This is the end stop on a divider's adjusting screw. The thumb nut, whose outer face is flat to 5.6 mm diameter, runs up against it, sometimes hard, and must not push it off or unscrew it. The screw is M3 x 0.5, threaded to its tip, and ends 2.5 mm beyond the plane where the nut has to stop. With the tool closed, the screw stands well out to one side, so this end is the part that catches hands and cloth; it may project up to 15 mm past the stop plane. It must stand oil and damp air. We need 20,000 a year.

A small blind cap covers the screw's sharp end and gives the nut a face to meet. It is turned from 11SMnPb30 bar, hole first, and the parting blade forms the dome; then it is chromed.

The screw enters 2.5 mm, five turns of thread. The thread runs 3.25 mm deep and the drill 4 mm, so the tap has room and the cap can be screwed up tight on the screw; locking compound then keeps the nut from undoing it. At a length of 5 mm, about 0.5 mm of metal is left behind the drill's point.

The stop face is 4 mm across, inside the nut's flat. From there the outside swells to 5.2 mm and closes in a 2 mm radius, with no edge to catch on a sleeve.

The part in FreeCAD (millimetres):

```python
"""End knob. The face is on z = 0."""

from math import atan2, cos, radians, sin, sqrt, tan
import FreeCAD as App
import Part
from FreeCAD import Vector

THREAD_D, PITCH = 3, 0.5  # ISO metric M3 x 0.5
MOUTH = 0.15
DRILL_POINT = 140
KNOB_D, KNOB_L, KNOB_FACE_D, KNOB_BELLY, KNOB_TIP_R = 5.2, 5, 4, 1.5, 2
KNOB_GRIP = 2.5  # the knob is screwed tight onto the run-out of its own thread
KNOB_THREAD, KNOB_DRILL = KNOB_GRIP + 1.5 * PITCH, KNOB_GRIP + 3 * PITCH
KNOB_FRONT_R = (KNOB_BELLY**2 + (KNOB_D - KNOB_FACE_D) ** 2 / 4) / (KNOB_D - KNOB_FACE_D)
KNOB_LEAN = 2 * atan2(KNOB_D / 2 - KNOB_TIP_R, KNOB_L - KNOB_TIP_R - KNOB_BELLY)
KNOB_FLANK_R = KNOB_TIP_R + (KNOB_L - KNOB_TIP_R - KNOB_BELLY) / sin(KNOB_LEAN)
KNOB_BLEND = (KNOB_TIP_R * cos(KNOB_LEAN), KNOB_L - KNOB_TIP_R * (1 - sin(KNOB_LEAN)))


def outward_arc(start, end, radius):
    """Arc in the XZ plane that bulges to the right of the way from start to end."""
    chord = end - start
    sag = radius - sqrt(radius**2 - chord.Length**2 / 4)
    middle = (start + end) * 0.5 + Vector(chord.z, 0, -chord.x) * (sag / chord.Length)
    return Part.Arc(start, middle, end).toShape()


core = (THREAD_D - PITCH) / 2
tip = Vector(0, 0, KNOB_L)
face_rim = Vector(KNOB_FACE_D / 2, 0, 0)
belly = Vector(KNOB_D / 2, 0, KNOB_BELLY)
blend = Vector(KNOB_BLEND[0], 0, KNOB_BLEND[1])

bore = Part.makePolygon([
    tip,
    Vector(0, 0, KNOB_DRILL + core / tan(radians(DRILL_POINT / 2))),
    Vector(core, 0, KNOB_DRILL),
    Vector(core, 0, KNOB_THREAD),
    Vector(THREAD_D / 2, 0, KNOB_THREAD),
    Vector(THREAD_D / 2, 0, MOUTH),
    Vector(THREAD_D / 2 + MOUTH, 0, 0),
    face_rim,
])
profile = Part.Wire(bore.Edges + [
    outward_arc(face_rim, belly, KNOB_FRONT_R),
    outward_arc(belly, blend, KNOB_FLANK_R),
    outward_arc(blend, tip, KNOB_TIP_R),
])
knob = Part.Face(profile).revolve(Vector(0, 0, 0), Vector(0, 0, 1), 360)

result = knob
Part.show(result)
```
